- Datum: where the motor's axis crosses the arm tube's axis; x outward along the tube, z up along the motor.
- Job: carry a quadcopter's motor on the end of its tube.
- Tube: 25 mm outside, 22 mm inside, ending at x -34. It has a 3.1 mm hole in its top at x -53 and a 3.4 mm hole right across it at x -50, where a bolt passes.
- Motor: flat foot of 34 mm diameter at z 8, with four M3 threads on a 19 mm square. Its lead sleeve, 9.2 mm wide, leaves toward the tube with its underside at z 11.5.
- Two 3.4 mm supply leads and a thin signal lead come out of the tube and must leave to the left (+y), clear of the cross bolt.
- Load: 43 N upward and 0.78 N m about the motor's axis, with vibration. The motor's screws must stay tight.
- Outdoors, dry, 40 °C. Yearly need: 12,000.

The thrust bends the tube's end by only 43 × 34 = 1,460 N mm, so the joint is made light. A 21.8 mm plug, 24 mm long, leaves a 0.1 mm bond line and, without its lead-in, slot and holes, about 1,480 mm² for epoxy. A pilot for a top screw and the cross-bolt hole back up the bond.

Leads and bolt share the plug, so a 1.2 mm web splits it. The leads run below and leave through an opening in the left of the neck. The room above is blind.

The body is glass-filled nylon, moulded and parted through the plug's axis. It is 40 mm across and 16 mm thick, cored from below to a 3 mm deck with 2.5 mm walls and four ribs. Nylon creeps under screw heads, so the deck has 4.4 mm holes for brass sleeves that take the motor screws' clamp. Two low ribs stiffen the neck; their tops, at z 8.5 to 10, stay below the motor's lead sleeve and don't guide it. Four lobes with 3 mm holes stand on a 32 mm square.

CAD program (FreeCAD, mm):

```python
"""Motor mount."""

import math
import FreeCAD as App
import Part
from FreeCAD import Vector

SIDES = (1, -1)
X_AXIS, Y_AXIS, Z_AXIS = Vector(1, 0, 0), Vector(0, 1, 0), Vector(0, 0, 1)
DRAFT = 1
M3_CLEAR = 3.4
PILOT = 2.4
BOSS_D = 6
TUBE_D = 25
TUBE_WALL = 1.5
TUBE_X1 = 131
TUBE_SCREW_X = 112
MOTOR_X = 165
POD_BOLT_X = 115
MOUNT_D, MOUNT_T, MOUNT_WALL, MOUNT_DECK = 40, 16, 2.5, 3
LOBE_PITCH, LOBE_D, LOBE_HOLE = 32, 7.4, 3
MOUNT_EYE_D = 10
SHOULDER_X = TUBE_X1 - MOTOR_X
NECK_W, COLLAR_L = 24, 3
NECK_RIB_Y, NECK_RIB_T, NECK_RECESS = 6.5, 1.6, 1.2
BOND_LINE = 0.1
PLUG_D, PLUG_L, PLUG_WALL, PLUG_DRAFT = TUBE_D - 2 * TUBE_WALL - 2 * BOND_LINE, 24, 2, 0.5  # a closed plug, bonded in the tube with epoxy
WEB_Z, WEB_T, SCREW_RIB_Z = -2.6, 1.2, 2.3  # the leads run under a web in the plug, the cross bolt and the tube screw stay above it
COLLAR_T, CHANNEL_W, EXIT_W, EXIT_TOP = 1.5, 14.4, 10, -1.5  # way out for the supply leads
LIMITER_D = 4.4
MOTOR_PITCH = 19  # four M3 holes on the 19 x 19 motor pattern
MOTOR_SCREWS = [(a * MOTOR_PITCH / 2, b * MOTOR_PITCH / 2) for a in SIDES for b in SIDES]


def drafted(outline, z, height, angle):
    """The outline drawn out from z by height (down, if negative), its walls leaning in by angle (out, if negative).

    The outline is a counterclockwise list of arcs (centre x, centre y, radius), joined by their tangents.
    A radius of 0 is a sharp corner, a negative radius a hollow arc.
    """
    lean = abs(height) * math.tan(math.radians(angle))
    rise = Vector(0, 0, height)

    # outward normals where each arc passes into the next
    normals = []
    for (x1, y1, r1), (x2, y2, r2) in zip(outline, outline[1:] + outline[:1]):
        way = Vector(x2 - x1, y2 - y1, 0)
        along = (r1 - r2) / way.Length
        aside = math.sqrt(max(0, 1 - along ** 2))
        if aside < 1e-5:  # the arcs touch, with no line between them
            along, aside = round(along), 0
        way.normalize()
        normals.append(way * along + Vector(way.y, -way.x, 0) * aside)

    # start and end of each arc, at the foot and at the far end
    ends = []
    for i, (x, y, r) in enumerate(outline):
        centre, n1, n2 = Vector(x, y, z), normals[i - 1], normals[i]
        if r == 0:
            far = centre - (n1 + n2) * (lean / (1 + n1.dot(n2))) + rise
            ends.append((centre, centre, far, far))
        else:
            ends.append((centre + n1 * r, centre + n2 * r,
                         centre + n1 * (r - lean) + rise, centre + n2 * (r - lean) + rise))

    walls, foot, top = [], [], []
    for i, (x, y, r) in enumerate(outline):
        centre, n1, n2 = Vector(x, y, z), normals[i - 1], normals[i]
        start, end, far_start, far_end = ends[i]
        if r != 0:
            turn = math.atan2(n1.cross(n2).z, n1.dot(n2))
            if turn * r < 0:
                turn += math.copysign(2 * math.pi, r)
            middle = App.Rotation(Z_AXIS, math.degrees(turn / 2)).multVec(n1)
            walls.append(Part.makeLine(start, far_start).revolve(centre, Z_AXIS, math.degrees(turn)))
            foot.append(Part.Arc(start, centre + middle * r, end).toShape())
            top.append(Part.Arc(far_start, centre + middle * (r - lean) + rise, far_end).toShape())
        following = ends[(i + 1) % len(ends)]
        if (following[0] - end).Length > 1e-5:
            walls.append(Part.Face(Part.makePolygon([end, following[0], following[2], far_end, end])))
            foot.append(Part.makeLine(end, following[0]))
            top.append(Part.makeLine(far_end, following[2]))

    solid = Part.Solid(Part.Shell(walls + [Part.Face(Part.Wire(foot)), Part.Face(Part.Wire(top))]))
    if solid.Volume < 0:
        solid.reverse()
    return solid


def rectangle(x, y, length, width):
    """Outline of a sharp rectangle centred on x, y."""
    return [(x + a * length / 2, y + b * width / 2, 0) for a, b in ((-1, -1), (1, -1), (1, 1), (-1, 1))]


def plug_rooms():
    """The blind room above the plug's web, and the wire way under it."""
    r = 0.6
    bore = PLUG_D / 2 - PLUG_WALL
    floor = WEB_Z + WEB_T / 2 + r
    roof = WEB_Z - WEB_T / 2 - r
    side = BOSS_D / 2 + r
    floor_y = math.sqrt((bore - r) ** 2 - floor ** 2)
    roof_y = math.sqrt((bore - r) ** 2 - roof ** 2)
    side_z = math.sqrt((bore - r) ** 2 - side ** 2)
    upper = [(floor_y, floor, r), (0, 0, bore), (side, side_z, r),
             (BOSS_D / 2 - r, SCREW_RIB_Z + r, -r), (r - BOSS_D / 2, SCREW_RIB_Z + r, -r),
             (-side, side_z, r), (0, 0, bore), (-floor_y, floor, r)]
    wire_way = [(roof_y, roof, r), (-roof_y, roof, r), (0, 0, bore)]
    rooms = [drafted(upper, 0, PLUG_L - 1, PLUG_DRAFT),
             drafted(wire_way, 0, PLUG_L + COLLAR_T + 1, PLUG_DRAFT)]
    # x, y, z of the outlines become y, z, x of the part
    place = App.Placement(Vector(SHOULDER_X - PLUG_L, 0, 0), App.Rotation(Vector(1, 1, 1), 120))
    return [room.transformed(place.toMatrix()) for room in rooms]


drilled = True

half, lobe, plug_end, behind_collar = MOUNT_T / 2, LOBE_PITCH / 2, SHOULDER_X - PLUG_L, SHOULDER_X + COLLAR_T

# round body with four lobes, blended by 4 mm fillets
blend = 4
lobe_far, blend_far = math.hypot(lobe, lobe), MOUNT_D / 2 + blend
swing = math.acos((lobe_far ** 2 + blend_far ** 2 - (LOBE_D / 2 + blend) ** 2) / (2 * lobe_far * blend_far))
plan = []
for quarter in range(4):
    a = math.radians(45 + 90 * quarter)
    plan += [(blend_far * math.cos(a - swing), blend_far * math.sin(a - swing), -blend),
             (lobe_far * math.cos(a), lobe_far * math.sin(a), LOBE_D / 2),
             (blend_far * math.cos(a + swing), blend_far * math.sin(a + swing), -blend),
             (0, 0, MOUNT_D / 2)]
neck_plan = [(SHOULDER_X + 1, NECK_W / 2, 0), (SHOULDER_X + 1, -NECK_W / 2, 0), (-lobe, -lobe - 1, 0), (0, 0, 0), (-lobe, lobe + 1, 0)]

# cell in the neck, its corners rounded by 1 mm
neck = SHOULDER_X + COLLAR_L + 1
r = 1
cell_y = NECK_W / 2 - MOUNT_WALL
slope = (lobe - 3 - cell_y) / (3 - lobe - neck)
b = cell_y - slope * neck - r * math.hypot(1, slope)  # the corners' centres lie on y = slope * x + b
q = 1 + slope ** 2
near_x = (-b * slope - math.sqrt((b * slope) ** 2 - q * (b ** 2 - (MOUNT_D / 2 + r) ** 2))) / q
near_y = slope * near_x + b
far_y = slope * (neck + r) + b
neck_cell = [(neck + r, far_y, r), (neck + r, -far_y, r), (near_x, -near_y, r), (0, 0, -MOUNT_D / 2), (near_x, near_y, r)]

# cored from below between four ribs
core_z, core_h = -TUBE_D / 2, TUBE_D / 2 + half - MOUNT_DECK
lean = core_h * math.tan(math.radians(DRAFT))
core_r, post_r = MOUNT_D / 2 - MOUNT_WALL, MOUNT_EYE_D / 2 + 2
cells = Part.makeCone(core_r, core_r - lean, core_h, Vector(0, 0, core_z))
cells = cells.cut(Part.makeCone(post_r, post_r + lean, core_h, Vector(0, 0, core_z)))
for length, width in ((MOUNT_D - MOUNT_WALL, 2), (2, MOUNT_D - MOUNT_WALL)):
    cells = cells.cut(drafted(rectangle(0, 0, length, width), core_z, core_h, -DRAFT))

# recesses beside the neck's ribs, their corners rounded by 0.8 mm
r = 0.8
x1, x2 = neck + 2, -MOUNT_D / 2
y1, y2 = NECK_W / 2 - 1, lobe - 2.5
slope = (y2 - y1) / (x2 - x1)
inset = r * math.hypot(1, slope)
low_y = NECK_RIB_Y + NECK_RIB_T + r
corners = [(x1 + r, low_y), (x2 - r, low_y), (x2 - r, y2 - slope * r - inset), (x1 + r, y1 + slope * r - inset)]
recesses = [drafted([(x, s * y, r) for x, y in corners[::s]], half, -NECK_RECESS, DRAFT) for s in SIDES]

profile = [(plug_end, 0), (plug_end, PLUG_D / 2 - 0.8), (plug_end + 1.5, PLUG_D / 2), (SHOULDER_X, PLUG_D / 2), (SHOULDER_X, TUBE_D / 2),
           (behind_collar, TUBE_D / 2), (SHOULDER_X + COLLAR_L + 5, half - 1), (SHOULDER_X + COLLAR_L + 5, 0), (plug_end, 0)]
mount = Part.Face(Part.makePolygon([Vector(x, y, 0) for x, y in profile])).revolve(Vector(0, 0, 0), X_AXIS, 360)
bodies = [drafted(outline, 0, s * half, DRAFT) for s in SIDES for outline in (plan, neck_plan)]
for s in SIDES:  # two low ribs stiffen the neck, below the motor's leads
    points = [(behind_collar, half - 1), (-MOUNT_D / 2, half - 1), (-MOUNT_D / 2, half + 0.5), (behind_collar, half + 2), (behind_collar, half - 1)]
    rib = Part.makePolygon([Vector(x, s * NECK_RIB_Y - NECK_RIB_T / 2, z) for x, z in points])
    bodies.append(Part.Face(rib).extrude(Vector(0, NECK_RIB_T, 0)))
for body in bodies:
    mount = mount.fuse(body)
mount = mount.removeSplitter()

cuts = recesses + cells.Solids + [drafted(neck_cell, core_z, core_h, DRAFT)] + plug_rooms()
cuts.append(drafted(rectangle(behind_collar + 3, 0, 6, CHANNEL_W), core_z, core_h, DRAFT))
cuts.append(drafted(rectangle(behind_collar + EXIT_W / 2, NECK_W / 2, EXIT_W, NECK_W / 2), core_z, TUBE_D / 2 + EXIT_TOP, 3))
for d, places in ((MOUNT_EYE_D, [(0, 0)]), (LOBE_HOLE, [(a * lobe, b * lobe) for a in SIDES for b in SIDES])):
    for x, y in places:
        for s in SIDES:
            cuts.append(Part.makeCone(d / 2, d / 2 + half * math.tan(math.radians(DRAFT)), half, Vector(x, y, 0), Vector(0, 0, s)))
for x, y in MOTOR_SCREWS:
    cuts.append(Part.makeCylinder(LIMITER_D / 2, MOUNT_T, Vector(x, y, 0)))
screw_x = TUBE_SCREW_X - MOTOR_X
cuts.append(Part.makeCylinder(PILOT / 2, TUBE_D, Vector(screw_x, 0, 0)))
# the screw's rib is cored from above
slot = [(screw_x + BOSS_D / 2 + PILOT / 2, 0, PILOT / 2), (SHOULDER_X - 1 - PILOT / 2, 0, PILOT / 2)]
cuts.append(drafted(slot, PLUG_D / 2, SCREW_RIB_Z + PLUG_WALL - PLUG_D / 2, DRAFT))
if drilled:
    cuts.append(Part.makeCylinder(M3_CLEAR / 2, 2 * TUBE_D, Vector(POD_BOLT_X - MOTOR_X, -TUBE_D, 0), Y_AXIS))
for tool in cuts:
    mount = mount.cut(tool)

result = mount.removeSplitter()
Part.show(result)
```
